- Side wall of a rack for 25 film frames.
- Datum: x from mid-length, ends ±106; z from bottom edge, top 142; d outward from inner face. All mm.
- Frames: 1.2 thick, lowest z 11.4, pitch 4.76; edge at d 4 ± 1; may enter 1 off height.
- M2 screws: channel at x ±40.75, z 138.5; 14 × 4 bars at x −12 and 90, z 4, ending at d 1.
- Stop bar, 8 wide: x 59, z 3–129, back at d 5.5; M2 screws at z 11, 121.
- Retainer: 1.8 wire, pivot x −87.5, d 4.5; tips z 8.5 and 128.5; 22.5 arms at z 2.4 and 141; parked 7.5° outward, shut 40° inward, sprung 0.3.
- Stacking pins, 3 diameter, x 0, d 4.5: one 7 into top, another entering 3.5 underneath.
- 51 N on top, 20 N from frames; water washing; 6,000 yearly.

Twenty-five straight slots suit an extrusion in 6063, sawn, milled and anodised. Slots 3.2 mm wide leave the frame 2 mm of play in height; 5 mm of depth gives the edge its 1 mm of side room. At the front they open to 4 mm along a 4.5 mm chamfer, catching a frame 1.4 mm off height.

The plate is 9 mm thick. The parked wire needs a groove 2.5 mm deep outside, which leaves 1.5 mm behind the slots.

The hinge axis lies within the slots' depth, so both pivot holes end short of the nearest slot. The top front edge steps down to z 137 for the upper arm. Below, the lower arm's sweep is milled to z 3, leaving a wedge whose two sides stop the wire parked and shut. A notch with a 30° ramp beside each side holds it there.

The stop bar gets a groove 8.3 mm wide, and round-ended pockets keep the cross bars from turning. The lower pin's socket is slotted across the plate to forgive pin spacing.

CAD program (CadQuery, mm):

```python
"""Retainer plate."""

from math import radians, sin, tan
import cadquery as cq

LENGTH, WIDTH, HEIGHT = 212, 222, 142
DIE_R = 0.4  # corners of the extruded sections
PLATE_T, CORNER_R = 9, 1.5
INSIDE = WIDTH - 2 * PLATE_T
FRONT = -LENGTH / 2
SLOTS, PITCH, SLOT_W, FIRST_SLOT, SLOT_SPAN = 25, 4.76, 3.2, 11.4, 214
SLOT_DEPTH = (SLOT_SPAN - INSIDE) / 2
SLOT_Z = [FIRST_SLOT + i * PITCH for i in range(SLOTS)]
LEAD_IN, MOUTH_W, MOUTH_L = 4.5, 4, 9.5
MOUTH = [(0, MOUTH_W / 2), (LEAD_IN, MOUTH_W / 2), (MOUTH_L, SLOT_W / 2)]
CHANNEL_W = 86
CHANNEL_H = 8.5
FLANGE_T = 4.5
CHANNEL_Z = HEIGHT - CHANNEL_H
FLANGE_X = [side * (CHANNEL_W - FLANGE_T) / 2 for side in (-1, 1)]
FLANGE_SCREW_Z = 5
BAR_W, BAR_T, BAR_X, BAR_Z = 14, 4, (-12, 90), 4
BAR_POCKET = 1  # depth
STOP_W = 8
STOP_X = 59
STOP_Z = 66
STOP_HOLES = (-55, 55)
STOP_GROOVE_DEPTH, STOP_GROOVE_TOP = 5.5, 137
SEAT_PLAY = 0.3
SCREW_CLEAR = 2.4
CBORE_D, CBORE_DEPTH, CSINK_D = 4.4, 2.2, 4.7
BODY_SCREWS = [(x, CHANNEL_Z + FLANGE_SCREW_Z) for x in FLANGE_X] + [(x, BAR_Z) for x in BAR_X]
STOP_SCREWS = [(STOP_X, STOP_Z + z) for z in STOP_HOLES]
PIN_D = 3
PIN_SEAT = 7
PIN_PILOT, PIN_REAMED = 2.8, 6.5
SOCKET_D, SOCKET_L, SOCKET_DEPTH = 3.2, 5, 4.5  # slotted socket underneath
WIRE_D = 1.8
ARM = 22.5
PIVOT_X, STEP_X, STEP_LOW, STEP_HIGH = -87.5, -63, 3, 137
GROOVE_W, GROOVE_DEPTH, GROOVE_FLARE = 4, 2.5, 3
PARKED = 7.5
SHUT = 40  # 10 degrees past the nearest approach to the rims, so that the frames push it against its stop
WEDGE_Z, DETENT, RAMP, NOTCH_R = 1, 0.3, 30, 0.75  # the notches are shallow enough for a finger, so the arm stands out of them
NOTCHES = [(-PARKED, -1), (SHUT, 1)]  # the arm's angle, and the side of it that the ramp lies on
NOTCH_W = WIRE_D / 2 * (1 + 1 / sin(radians(RAMP)))
ARM_LOW = STEP_LOW + DETENT - WIRE_D / 2
PIVOT_D = 2.4
PIVOT_LOW = 6
PIVOT_HIGH = 8.5
PIVOT_CSINK = 6.4
PLATE_SECTION = [(0, HEIGHT), (-PLATE_T, HEIGHT), (-PLATE_T, 0), (0, 0)] + [
    (y, z + side * SLOT_W / 2) for z in SLOT_Z for y, side in ((0, -1), (-SLOT_DEPTH, -1), (-SLOT_DEPTH, 1), (0, 1))]
OUTER_FACE = cq.Workplane("XZ", origin=(0, -PLATE_T, 0))


def side_plate():
    """The plate before the wire's cuts and the lower pin's socket. The rib tips lie at y = 0, the outer face toward -y."""
    plate = (
        cq.Workplane("YZ", origin=(FRONT, 0, 0))
        .polyline(PLATE_SECTION).close()
        .extrude(LENGTH)
        .edges("|X").fillet(DIE_R)
    )
    outline = (
        cq.Workplane("XZ", origin=(0, 0, HEIGHT / 2))
        .rect(LENGTH, HEIGHT)
        .extrude(PLATE_T)
        .edges("|Y").fillet(CORNER_R)
    )
    plate = plate.intersect(outline)

    # the chamfer sets the ribs' noses back
    plate = plate.cut(
        cq.Workplane("XY")
        .polyline([(FRONT, 0), (FRONT, -LEAD_IN), (FRONT + LEAD_IN, 0)]).close()
        .extrude(HEIGHT)
    )

    # the flared mouths lead a frame into its slot
    mouth = [(x, -z) for x, z in MOUTH] + MOUTH[::-1]
    mouths = cq.Sketch().push([(FRONT, z) for z in SLOT_Z]).polygon(mouth + mouth[:1])
    plate = plate.cut(cq.Workplane("XZ").placeSketch(mouths).extrude(SLOT_DEPTH))

    # the stop bar's groove runs out at the bottom edge
    plate = plate.cut(
        cq.Workplane("XZ")
        .pushPoints([(STOP_X, 0)])
        .slot2D(2 * STOP_GROOVE_TOP, STOP_W + SEAT_PLAY, 90)
        .extrude(STOP_GROOVE_DEPTH)
    )

    # pockets keep the bottom bars from turning
    plate = plate.cut(
        cq.Workplane("XZ")
        .pushPoints([(x, BAR_Z) for x in BAR_X])
        .slot2D(BAR_W + BAR_T + SEAT_PLAY, BAR_T + SEAT_PLAY)
        .extrude(BAR_POCKET)
    )

    top = cq.Workplane("XY", origin=(0, -PLATE_T / 2, HEIGHT))
    return (
        plate
        .copyWorkplane(OUTER_FACE).pushPoints(BODY_SCREWS)
        .cboreHole(SCREW_CLEAR, CBORE_D, CBORE_DEPTH)
        .copyWorkplane(OUTER_FACE).pushPoints(STOP_SCREWS)
        .cskHole(SCREW_CLEAR, CSINK_D, 90)
        .copyWorkplane(top).hole(PIN_PILOT, PIN_SEAT)
        .copyWorkplane(top).hole(PIN_D, PIN_REAMED)
    )


plate = side_plate()

# both edges step back for the wire's arms
for low, high in ((0, WEDGE_Z), (STEP_HIGH, HEIGHT)):
    plate = plate.cut(
        cq.Workplane("XZ", origin=(FRONT, 0, low))
        .rect(STEP_X - FRONT, high - low, centered=False)
        .extrude(PLATE_T)
    )

# the lower arm's sweep leaves the wedge standing
for angle, side in NOTCHES:
    plate = plate.cut(
        cq.Workplane("XY")
        .center(0, side * (ARM - WIRE_D) / 2)
        .rect(2 * ARM, ARM)
        .extrude(STEP_LOW)
        .rotate((0, 0, 0), (0, 0, 1), angle)
        .translate((PIVOT_X, -PLATE_T / 2, 0))
    )
plate = plate.edges("|Y").edges("<X").edges("<Z").fillet(CORNER_R)

for angle, side in NOTCHES:
    wall = -side * WIRE_D / 2
    notch = (
        cq.Sketch()
        .polygon([(wall, 0), (wall + side * NOTCH_W, 0), (wall, NOTCH_W * tan(radians(RAMP))), (wall, 0)])
        .vertices(">Y").fillet(NOTCH_R)
    )
    plate = plate.cut(
        cq.Workplane("YZ")
        .placeSketch(notch)
        .extrude(ARM)
        .rotate((0, 0, 0), (0, 0, 1), angle)
        .translate((PIVOT_X, -PLATE_T / 2, ARM_LOW))
    )

# parking groove, flared for the wire's bends
groove_x = STEP_X - GROOVE_W
flare_x = groove_x - GROOVE_FLARE
flare_mid = GROOVE_FLARE * sin(radians(45))
flare_low, flare_high = STEP_LOW + GROOVE_FLARE, STEP_HIGH - GROOVE_FLARE
plate = plate.cut(
    cq.Workplane("XZ", origin=(0, -PLATE_T, 0))
    .moveTo(STEP_X, 0)
    .lineTo(flare_x, 0)
    .lineTo(flare_x, STEP_LOW)
    .threePointArc((flare_x + flare_mid, flare_low - flare_mid), (groove_x, flare_low))
    .lineTo(groove_x, flare_high)
    .threePointArc((flare_x + flare_mid, flare_high + flare_mid), (flare_x, STEP_HIGH))
    .lineTo(STEP_X, STEP_HIGH)
    .close()
    .extrude(-GROOVE_DEPTH)
)

plate = (
    plate
    .copyWorkplane(cq.Workplane("XY", origin=(PIVOT_X, -PLATE_T / 2, STEP_HIGH)))
    .hole(PIVOT_D, PIVOT_HIGH)
    .copyWorkplane(cq.Workplane("YX", origin=(PIVOT_X, -PLATE_T / 2, 0)))
    .cskHole(PIVOT_D, PIVOT_CSINK + 2 * STEP_LOW, 90, PIVOT_LOW + STEP_LOW)
)
plate = plate.cut(
    cq.Workplane("XY", origin=(0, -PLATE_T / 2, 0))
    .slot2D(SOCKET_L, SOCKET_D, 90)
    .extrude(SOCKET_DEPTH)
)

result = plate
```
